An underwater vehicle has a foam float with a flat underside. At each end a 50 mm gap opens between the float and what lies below it, and lines get caught there. Design the piece that fills this gap and adds a little buoyancy.

Datum: the lower edge of the float's end face, on the centre line. The end face is straight for 252 mm to each side.

At the bow, a flat deck lies 50 mm below the datum. Screw heads stand 5 mm above it at up to 107 mm from the centre line. Larger heads begin 79 mm in from the end face, 132 mm to each side. At the stern, a service lid slides out with its top edge 50 mm below the datum. One shape should serve both ends.

It works in sea water to 100 m and carries no load beyond light knocks. We need 20 a year.

The piece has to displace water and stand knocks, so it is closed-cell foam, routed from slab and painted. At 100 m the sea presses on it with 1 MPa, so the foam must be a rigid grade rated for that depth; a soft one would be crushed and lose most of its buoyancy. One outline cut straight through 75 mm does the job, and a router needs no mould for that. The 75 mm stops 4 mm short of the large screw heads.

The flat top, 444 mm wide, gives a broad face for bonding and stays on the straight part of the float's end. Two low points lie near 134 mm from the centre. Rounded at 10 mm, they hang 48.9 mm down, so deck and lid keep about 1 mm of clearance. Between them the underside arches up by 14 mm at the middle. At 107 mm out it is still 6 mm above the deck, which clears the 5 mm heads.

Outside the low points the flanks sweep up in hollow curves of 110 mm radius and end in edges 3 mm thick, so a line slides off. The piece displaces about one litre.

The model, in build123d:

```python
"""Chin. The origin is the datum; y points up, and z inward from the end face."""

from functools import cache
from build123d import *

CHIN_T, CHIN_H, CHIN_ARCH, CHIN_TIP, CHIN_ROOT = 75, 50, 15, 138, 222


@cache
def make_chin():
    with BuildPart() as chin:
        with BuildSketch() as face:
            with BuildLine():
                Polyline((0, 0), (CHIN_ROOT, 0), (CHIN_ROOT, -3))
                RadiusArc((CHIN_ROOT, -3), (CHIN_TIP, -CHIN_H), -110)
                TangentArc((0, CHIN_ARCH - CHIN_H), (CHIN_TIP, -CHIN_H), tangent=(1, 0))
                mirror(about=Plane.YZ)
            make_face()
            fillet(face.vertices().group_by(Axis.Y)[0], 10)
        extrude(amount=CHIN_T)
    return chin.part


result = make_chin()
```
